A cleanroom air shower has low air grilles that fold down for filter changes. This part is what a grille's quarter-turn latch pulls against to hold the grille shut. Heights are from the latch's axis, depths from the wall's front face.

- Above is a painted mild steel deck. Its underside is 22 mm up and flat from 20 mm depth inward.
- The latch's cam is 14 mm wide. When shut, its tip is 14 mm up and its front face 19.5 mm deep. It turns 90 degrees sideways to open.
- The cam bears on a self-adhesive rubber pad, 30 x 8 x 2 mm, on the back of this part, and squeezes it by 0.3 mm.
- The latch's 16 mm barrel reaches 19.4 mm deep and must swing out underneath with the grille.
- The latch is turned with the fingers.
- Rooms run at 10 to 35 C.
- 800 a year.

The part has to hang a small wall from the deck, between the latch's barrel and the tip of its cam. An angle does that with one bend. It is 1.5 mm DC01, laser cut and folded, so it can be welded to the steel deck and painted with it.

The leg drops 12 mm and ends 10 mm above the latch's axis. That is 2 mm clear of the barrel and 4 mm below the cam's tip, so the cam catches behind it. Above the leg's edge 9 mm stay flat below the bend, enough for the 8 mm pad.

The leg's back stands 17.8 mm deep. With the 2 mm pad that makes 19.8 mm, and the cam at 19.5 mm gives the 0.3 mm squeeze.

The foot runs 22 mm inward, of which 18 mm lie on the flat of the deck for the weld. At 50 mm long, the angle carries the whole pad with 10 mm over at each end.

The part in CadQuery (millimetres):

```python
"""Keeper. Hangs under the deck; the latch's cam rides up on the pad behind it and holds the grille shut.

The origin lies on the deck's underside, 22 mm above the latch's axis, and in line with the leg's front, 16.3 mm deep in the wall; y runs inward and z up.
"""

import cadquery as cq

STOUT = 1.5  # sheet thickness
KEEPER_L = 50
KEEPER_W = 22
KEEPER_H = 12

keeper = (
    cq.Workplane("YZ")
    .polyline([
        (KEEPER_W, 0),
        (0, 0),
        (0, -KEEPER_H),
        (STOUT, -KEEPER_H),
        (STOUT, -STOUT),
        (KEEPER_W, -STOUT),
    ])
    .close()
    .extrude(KEEPER_L / 2, both=True)
    .edges("|X and <Y and >Z")
    .fillet(2 * STOUT)
    .edges(cq.selectors.NearestToPointSelector((0, STOUT, -STOUT)))
    .fillet(STOUT)
)

result = keeper
```
